Position feedback on a motor drive comes from a ten-turn potentiometer, which must never be driven into its end stops. The drive makes ten turns. It carries a PEEK pinion of 34 teeth, module 1, 20 degrees, 6 mm wide. Design the gear that sits on the potentiometer, 42 mm away, and meshes with it.

From the mounting wall's face, the pinion's teeth lie at 7 to 13 mm. The potentiometer's threaded bush ends at 6 mm. Its shaft is 6 mm across, ends at 22 mm and has a flat 0.5 mm deep over its last 12 mm. Only the potentiometer's friction loads the gear, at up to 82 rpm. It should run dry for years, in air up to 50 C. Two per product, 600 a year.

The centre distance settles the tooth count: 2 × 42 - 34 = 50. Ten turns of the drive then make 6.8 of the potentiometer, which leaves 1.6 turns spare at each end.

Acetal runs dry against PEEK, and the load is tiny. I turn and ream the blank and hob the teeth, since 600 a year don't pay for a mould. The teeth are 6 mm wide and thinned by 0.15 mm, so the pair can't bind.

The hub is 20 mm across, far below the roots, so the hob runs out freely. The gear is 15 mm long: it starts 1 mm clear of the bush and ends level with the shaft's tip. An M4 cross thread 9.5 mm from the toothed face puts a set screw on the flat. It has 7 mm of plastic to hold in, enough for a gear that carries only friction.

The part in CadQuery (millimetres):

```python
"""Sensor gear. z = 0 is its toothed face, 7 mm from the mounting wall's face; z points away from the wall."""

from math import acos, cos, pi, radians, sin, tan
import cadquery as cq

MODULE = 1
WHEEL_TEETH = 50
GEAR_W = 6
BACKLASH = 0.15
HUB_D = 20
WHEEL_L = 15
SET_AT = 9.5
POT_SHAFT = 6


def teeth(count, phase=0):
    """Involute spur teeth, 20 degree pressure angle."""
    pitch_r, alpha = MODULE * count / 2, radians(20)
    base, root, tip = pitch_r * cos(alpha), pitch_r - 1.25 * MODULE, pitch_r + MODULE

    def point(r, k, side):
        a = acos(base / r)
        half = pi / 2 / count - BACKLASH / 2 / pitch_r + tan(alpha) - alpha - tan(a) + a
        angle = 2 * pi * (k + phase) / count + side * half
        return r * cos(angle), r * sin(angle)

    outline = cq.Workplane("XY").moveTo(*point(root, 0, -1))
    for k in range(count):
        if k > 0:
            outline = outline.lineTo(*point(root, k, -1))
        outline = (
            outline.threePointArc(point(pitch_r, k, -1), point(tip, k, -1))
            .threePointArc(point(tip, k, 0), point(tip, k, 1))
            .threePointArc(point(pitch_r, k, 1), point(root, k, 1))
        )
    return outline.close().extrude(GEAR_W)


def set_screw_hole():
    return cq.Workplane("XZ", origin=(0, 0, SET_AT)).circle(4 / 2).extrude(-HUB_D / 2)


hub = cq.Workplane("XY").circle(HUB_D / 2).extrude(WHEEL_L)
shaft = cq.Workplane("XY").circle(POT_SHAFT / 2).extrude(WHEEL_L)

result = teeth(WHEEL_TEETH, 0.5).union(hub).cut(shaft).cut(set_screw_hole())
```
